Between the rear face of a robot's elbow housing and its cast cover, this part keeps purge air in and paint solvent out, and has to survive the cover being taken off for service. With the forearm's axis as datum, both faces share a symmetric outline through x = 51, y = -108; 51, -73; 63, -61; 63, 45; and 48, 60 mm, the rim being 13 mm wide on the housing and 6 mm on the cover, with 14 mm bosses round six M4 screws at x = ±56, y = 34; ±56, -46; and ±44, -92 mm, each pulling 3 kN. The air is at most 5 kPa above the booth's, and 300 are used a year.

Cast and milled faces pulled together by only six screws need something soft. I choose 40 Shore NBR sheet, 1 mm thick, meant to close to about 0.8 mm. The screws give 18 kN over the cover's rim and bosses, some 3600 mm², a mean of 5 MPa against 0.005 MPa of air, so there's ample pressure even midway between them. How far it really closes is to be tested.

The gasket covers the housing's full 13 mm rim. That puts rubber on both sides of each 4.5 mm screw hole, 4.7 mm outside and 3.7 mm inside, so the screws also hold it in place during fitting. It's one closed ring with no joint to leak, cut from sheet with a steel-rule die.

NBR resists grease and mineral spirits but swells in ketones. Only its thin edge is exposed, and it can be replaced when the cover is off.

The model, in CadQuery:

```python
"""Cover gasket."""

import math
import cadquery as cq

GASKET, GASKET_GAP = 1, 0.8  # 40 Shore sheet, free and squeezed
CLEARANCE = {3: 3.4, 4: 4.5, 5: 5.5, 6: 6.6, 8: 9, 10: 11, 14: 15.5}
HOUSING = dict(half=63, chamfer=15, top=60, bottom=-76, neck=51, chin=-108, rim=13)
REAR_SPOTS = [(side * x, y) for x, y in ((56, 34), (56, -46), (44, -92)) for side in (1, -1)]


def grown(outline, by):
    """An anticlockwise polygon with its edges moved outward."""
    lines = []
    for (x0, y0), (x1, y1) in zip(outline, outline[1:] + outline[:1]):
        length = math.hypot(x1 - x0, y1 - y0)
        a, b = (y1 - y0) / length, (x0 - x1) / length
        lines.append((a, b, a * x0 + b * y0 + by))
    return [((c * e - f * b) / (a * e - d * b), (a * f - d * c) / (a * e - d * b)) for (a, b, c), (d, e, f) in zip(lines[-1:] + lines, lines)]


def mirrored(half):
    """A symmetric polygon from its right half, listed upward."""
    return half + [(-x, y) for x, y in half[::-1] if x]


def rear_outline(by=0):
    """The housing's rear face, seen from behind."""
    half, neck, cut, top, low = (HOUSING[name] for name in ("half", "neck", "chamfer", "top", "bottom"))
    return grown(mirrored([(neck, HOUSING["chin"]), (neck, low + cut - half + neck), (half, low + cut), (half, top - cut), (half - cut, top)]), by)


holes = REAR_SPOTS
screw = 4

result = (
    cq.Workplane("XY")
    .workplane(offset=(GASKET_GAP - GASKET) / 2)
    .polyline(rear_outline()).close()
    .polyline(rear_outline(-HOUSING["rim"])).close()
    .pushPoints(holes)
    .circle(CLEARANCE[screw] / 2)
    .extrude(GASKET)
)
```
